A small slip clutch protects the gears that swing an artificial hand's thumb, and this hub is its core, turning in two ball bearings of 5 × 9 × 3 mm whose facing sides lie at z −2.1 and z 11. From z 0 upward it carries a 0.5 mm friction lining of 8.6 mm outside, a steel pinion 4 mm thick with a 6 mm bore, a second lining, a 1 mm pressure washer that must not turn on it, 1.2 mm of disc springs and a 3 mm M6 × 0.75 nut; the gearhead's 3 mm shaft, with a flat 1 mm from its centre, comes up from below to z 6 and should give torque only. The pinion slips at 0.6 N m, dry, with 128 N across its bore, and no grease may come near; 300 hubs a year.

While the clutch slips, the steel pinion rubs dry on this hub. Stainless steel could seize there, so the hub is phosphor bronze, turned from bar. The pressure is 128 / (6 × 3.7) = 6 MPa.

A flange of 8.6 × 0.8 mm backs the lower lining. The journal is 5.97 mm for the pinion, and at each end it steps down to 4.99 mm, so that its shoulders meet the bearings' inner rings.

A flat 2.5 mm from the centre, from z 4.5 up, keys the pressure washer, and so the nut feels no torque. The thread starts at z 6.3, clear of that washer.

The broached D-shaped bore is 3.08 mm, 0.08 mm over the shaft: the shaft floats, and the bearings alone carry the tooth load, 80 N below and 48 N above. The thinnest tube, 4.99 outside and 3.08 inside, sees 29 MPa in torsion at slip.

The model, in FreeCAD:

```python
"""Clutch hub. It runs in a ball bearing at each end, and the gearhead's flatted shaft floats in it, so that this takes torque only. z = 0 is the flange's face under the lower lining.
Its bronze is the pinion's dry bearing while the clutch slips."""

import math

import FreeCAD as App
import Part
from FreeCAD import Vector

PINION_FLOOR = -4.6
PRESS = 0.02
RUN = 0.03
LEAD_IN = 0.3
SHAFT_D = 3
SHAFT_FLAT = 1
SECTOR_Z = -2
PINION_T = 4
HUB_D = 6
HUB_FLANGE = (8.6, 0.8)
HUB_FLAT = 2.5
HUB_FLOAT = 0.08
LINING_T = 0.5
BEARING_BORE = 5
BEARING_W = 3
BRIDGE_Z = 8.5
HUB_Z = SECTOR_Z - LINING_T
HUB_TAIL, HUB_L = PINION_FLOOR - HUB_Z, BRIDGE_Z - HUB_Z  # its two bearings' shoulders
CLUTCH_T = PINION_T + 2 * LINING_T


def shaft_plan(d, flat):
    """A shaft's section, with its flat toward -y."""
    x = math.sqrt((d / 2) ** 2 - flat ** 2)
    left, right = Vector(-x, -flat, 0), Vector(x, -flat, 0)
    arc = Part.Arc(right, Vector(0, d / 2, 0), left).toShape()
    return Part.Face(Part.Wire([arc, Part.makeLine(left, right)]))


journal, seat, (flange, thick), bottom, top = (HUB_D - RUN) / 2, (BEARING_BORE - PRESS / 2) / 2, HUB_FLANGE, HUB_TAIL - BEARING_W, HUB_L + BEARING_W
profile = [(0, bottom), (seat - LEAD_IN, bottom), (seat, bottom + LEAD_IN), (seat, HUB_TAIL), (journal, HUB_TAIL), (journal, -thick), (flange / 2, -thick), (flange / 2, 0), (journal, 0),
           (journal, HUB_L), (seat, HUB_L), (seat, top - LEAD_IN), (seat - LEAD_IN, top), (0, top), (0, bottom)]
hub = Part.Face(Part.makePolygon([Vector(x, 0, z) for x, z in profile])).revolve(Vector(0, 0, 0), Vector(0, 0, 1), 360)
hub = hub.cut(Part.makeBox(HUB_D, HUB_D, HUB_L, Vector(-HUB_D / 2, HUB_FLAT, CLUTCH_T - LINING_T)))
bore = shaft_plan(SHAFT_D + HUB_FLOAT, SHAFT_FLAT + HUB_FLOAT / 2).translated(Vector(0, 0, -top))
hub = hub.cut(bore.extrude(Vector(0, 0, 2 * top)))
hub = hub.cut(Part.makeCone(SHAFT_D / 2 + LEAD_IN, 0, SHAFT_D / 2 + LEAD_IN, Vector(0, 0, bottom)))

result = hub.removeSplitter()
Part.show(result)
```
